- Holds one end of the compression spring that presses a drive wheel of an indoor robot to the floor. The same piece serves both ends.
- Spring: 34 mm outside, 3 mm wire, so 28 mm inside; 94 mm long as fitted.
- Load: 131 N as fitted, about 180 N with the wheel fully up. The lower end swings about 5° either way with the wheel's arm.
- Lower neighbour: the flat top of an 18 mm wide steel bar. Upper neighbour: the flat underside of an 8 mm steel plate. Each has an M6 thread on the spring's axis.
- The tyre's side face runs 24 mm from that axis.
- Dry indoor use; 200 a year.

The spring must stay centred while one end tilts, so the seat is a flange with a spigot. The spigot is 27 mm across, 0.5 mm clear of the coil all round, and stands 11 mm into it.

The flange is 38 mm, wider than the spring, and leaves 5 mm to the tyre. It can be only 3 mm thick: the bar underneath is narrow, but the wire presses just 2 mm outside the spigot, so the flange hardly bends under 180 N.

A single M6 cap screw goes down the middle. Its head sits in a 12 mm recess with 4 mm of metal below it, under the spigot's end and out of the coil's way.

All of it is round, so it is turned from 6061-T6 bar and anodised. The spigot's end has a 1 mm chamfer to lead the spring on.

CAD program (FreeCAD, mm):

```python
"""Spring seat."""

import FreeCAD as App
import Part
from FreeCAD import Vector

CLEAR = {2: 2.4, 2.5: 2.9, 3: 3.4, 4: 4.5, 5: 5.5, 6: 6.6, 8: 9, 10: 11}
LEAD_IN = 0.5
SPRING = {"wire": 3, "outer": 34, "active_coils": 9, "free_length": 138, "fitted_length": 94}  # presses with 131 N as fitted
SEAT_T = 3


def chamfered(profile):
    """The corners, in the XZ plane, of a turned profile that is given as (diameter, z) or (diameter, z, chamfer)."""
    points, out = [Vector(p[0] / 2, 0, p[1]) for p in profile], []
    for k, (p, here) in enumerate(zip(profile, points)):
        beside = (points[k - 1], points[(k + 1) % len(points)])
        out += [here + (q - here).normalize() * p[2] for q in beside] if len(p) > 2 else [here]
    return out


def turned(profile):
    """Revolves a profile about the Z axis."""
    points = chamfered(profile)
    section = Part.Face(Part.makePolygon(points + [points[0]]))
    return section.revolve(Vector(0, 0, 0), Vector(0, 0, 1), 360)


def spring_seat_profile():
    spigot = SPRING["outer"] - 2 * SPRING["wire"] - 1
    return [(CLEAR[6], 0), (38, 0, LEAD_IN), (38, SEAT_T, LEAD_IN), (spigot, SEAT_T), (spigot, 14, 1), (12, 14), (12, 4), (CLEAR[6], 4)]


seat = turned(spring_seat_profile())

result = seat
Part.show(result)
```
